Cables and an air hose pass through the middle of a greased, hollow roll drive in a robot's forearm. They need a fixed tube that keeps grease and moving parts away from them.

All distances run forward from the gear case's rear face.

- The case has a 32 mm bore through its 10 mm floor and holds the tube still.
- A gear on the reducer's input starts at 14. The input's bore is 36 mm and ends at 103. It turns at up to 2,100 rpm.
- A 32 x 52 x 7 lip seal sits in the forearm from 107 to 114. It turns round the tube by ±180 degrees, at up to 30 rpm.
- The bundle inside is 24 mm across.
- The tube must not creep out of the case.
- 200 are needed each year.

The seal fixes the outside at 32 mm and the bundle asks for more than 24 inside. A 26 mm bore leaves a 3 mm wall, and 2 mm of air to the spinning input.

At 30 rpm the seal's lip slides at only 0.05 m/s, so turned C45 will do without hardening. The tube is 124 mm long and ends 10 mm past the seal. A 1 mm chamfer there leads the lip on, and chamfers at both ends of the bore spare the cables.

The first 10 mm are 0.05 larger in diameter than the case's bore, for a press fit. A press fit alone could creep, so a collar 44 across and 3 thick follows. It lies against the case's floor, with the gear 1 mm in front, so the tube can creep by 1 mm at most.

The piece is round throughout. It is turned from hollow bar, which saves drilling a long hole, and blackened.

The part in CadQuery (millimetres):

```python
"""Guard tube. Z runs forward along its axis, and the gear case's rear face lies at Z = 116 (ELBOW_FRONT)."""

import cadquery as cq

LEAD = 0.5  # lead-in chamfer

ELBOW_FRONT = 116
J4_GEAR_Z = (130, 140)
CASE_FLOOR = 126
GUARD_R = 16
GUARD_BORE = 13
GUARD_END = 240
GUARD_GRIP = 0.025
GUARD_COLLAR = (22, J4_GEAR_Z[0] - 1)  # lies captive between the case's floor and the roll gear

tube = (
    cq.Workplane("XY", origin=(0, 0, ELBOW_FRONT))
    .circle(GUARD_R + GUARD_GRIP)
    .extrude(CASE_FLOOR - ELBOW_FRONT)
    .faces(">Z").workplane()
    .circle(GUARD_COLLAR[0])
    .extrude(GUARD_COLLAR[1] - CASE_FLOOR)
    .faces(">Z").workplane()
    .circle(GUARD_R)
    .extrude(GUARD_END - GUARD_COLLAR[1])
    .faces(">Z").workplane()
    .hole(2 * GUARD_BORE)
)

tube = tube.faces(">Z").edges().chamfer(1)
tube = tube.faces("<Z").edges(cq.selectors.RadiusNthSelector(0)).chamfer(1)
tube = tube.faces("<Z").edges(cq.selectors.RadiusNthSelector(-1)).chamfer(LEAD)

result = tube
```
